Two joints of a monitor arm each have a barrel turning on a fixed vertical spigot, and this piece closes the top and holds the barrel down. Datum: the spigot's top face, 16 mm across, with an M10 thread and a key 3 mm wide, 15.2 mm long and 1.9 mm high across it. A button screw with a 17.5 mm head clamps the piece there. Its underside holds a wave spring, 30 mm outside and 22 mm inside, at 190 N. The spring lies in a 31 mm recess in the barrel, whose rim is 0.3 mm below the datum and 22 mm in radius. At one of the joints a wall on the barrel, on the side where the load hangs and 17.6 mm from the axis, rises 10 mm above this rim and sweeps round the piece. The loaded barrel leans by up to 0.7° and must not touch. Friction from the turning barrel can drag on the piece with about 0.5 N m, which must never reach the screw. At two per arm, that is 100,000 a year.

The drag has to go into the spigot, not the screw, so the cap has a keyway 3.2 mm wide over the 3 mm key and cannot turn.

I choose zinc, die-cast. The keyway, the 10.5 mm screw hole and the pocket for the screw's head all come out of the die, with no machining on 100,000 pieces; the cap is then tumbled and powder coated.

The plate is 2 mm thick and 32 mm across. Its middle, 30.2 mm wide, is flat and presses on the whole spring. Outside that the rim is raised by 0.4 mm. With the 0.3 mm already there, this leaves 0.7 mm over the barrel; the leaning barrel tips on its far edge, 22 mm beyond the axis, so at a radius of 16 mm a lean of 0.7° lifts it by 38 × tan 0.7° = 0.46 mm, which clears. The die parts at this step.

A rounded ear, 4 mm high, stands to one side of the screw's head. It reaches 17.2 mm from the axis, where the barrel lifts by 0.48 mm, and passes the wall on the barrel with 0.4 mm to spare; the wall is on the loaded side, so the lean takes it away from the ear.

CAD program (OpenSCAD, mm):

```openscad
// Swivel cap.

$fn = 96;

NECK_R = 8;
KEY_W = 3;
CAP_RELIEF = 0.4;
RECESS_R = 15.5;
CAP_R = 16;
CAP_T = 2;
EAR_R = 6.5;
EAR_AT = 10.7;
EAR_H = 4;
EAR_TURN = -27;

eps = 0.01;

// An outline (r, z), revolved about z.
module turned(points) {
    rotate_extrude() polygon(points);
}

// Arc of radius r between the leaning wall foot-top and the flat top face.
function fillet(foot, top, r, steps = 24) =
    let (
        lean = atan2(foot[0] - top[0], top[1] - foot[1]),
        x = top[0] - r * (1 - sin(lean)) / cos(lean)
    )
    [for (i = [0:steps])
        let (a = lean + (90 - lean) * i / steps)
        [x + r * cos(a), top[1] - r * (1 - sin(a))]];

module cap() {
    turned(concat(
        [[0, 0], [RECESS_R - 0.4, 0], [RECESS_R - 0.3, CAP_RELIEF], [CAP_R, CAP_RELIEF]],
        fillet([CAP_R, CAP_RELIEF], [CAP_R - 0.1, CAP_T], 0.8),
        [[0, CAP_T]]
    ));
}

module ear() {
    rotate([0, 0, EAR_TURN])
        translate([EAR_AT, 0, 0])
            turned(concat(
                [[0, CAP_RELIEF], [EAR_R, CAP_RELIEF]],
                fillet([EAR_R, CAP_RELIEF], [EAR_R - 0.2, EAR_H], 1.8),
                [[0, EAR_H]]
            ));
}

difference() {
    union() {
        cap();
        ear();
    }
    translate([0, 0, CAP_T]) cylinder(h = EAR_H, r1 = 9, r2 = 9.2);
    translate([0, 0, -eps]) cylinder(h = EAR_H + 2 * eps, r = 5.25);
    cube([2 * NECK_R - 0.4, KEY_W + 0.2, 2 * EAR_H], center = true); // keyway
}
```
